At each end of the two AA cells in a toy's controller stands one of these contacts, 80,000 a year, in a plastic channel that is open at the top. From the channel's floor, the channel is 6.3 mm wide, 6.5 at its top edge 11 up, with a solid back; a rib of the battery lid comes down to 14.6, and the cell's axis lies at 7.9. The contact meets either the cell's 5.5 mm pip or a 5.2 mm coil spring soldered to it, under up to 5.4 N, carries 0.7 A with both motors running, takes a soldered lead or fuse wire above the channel, and must stay put when the cells are changed.

The channel's back takes the cell's force, and a separate coil gives the spring travel, so the contact can be a flat plate. It is blanked from 0.3 mm phosphor bronze with no bends, and nickel plated for soldering and clean contact.

It is 6.2 wide and drops into the 6.3 channel. The lower end narrows to 6.0 to lead it in. A barb on each edge, 3 mm up, makes it about 6.8 across there and bites some 0.2 into each cheek. The barbs slope gently toward the bottom and steeply toward the top, so the plate goes in more easily than it comes out.

At 14.5 tall it stands 3.5 above the channel, which leaves a solder tag clear of the plastic. Its top is 0.1 under the lid's rib, so it can't creep out with the lid on.

The part in CadQuery (millimetres):

```python
"""Cell contact. A flat plate that stands in the case's channel; its top (+x) is the solder tag."""

import cadquery as cq

STRIP = 0.3
CONTACT_W = 6.2
CONTACT_H = 14.5
BARB_X = 3
BARB_H = 0.3


def contact_outline():
    """The cell contact's plate, with the barbs that bite into its channel's cheeks."""
    y = -CONTACT_W / 2
    edge = [(0, y + 0.1), (BARB_X, y - BARB_H), (BARB_X + 0.6, y), (CONTACT_H, y)]
    return [*edge, *((x, -y) for x, y in edge[::-1])]


contact = (
    cq.Workplane("XY")
    .polyline(contact_outline())
    .close()
    .extrude(STRIP)
    .edges("|Z")
    .fillet(STRIP)
)

result = contact
```
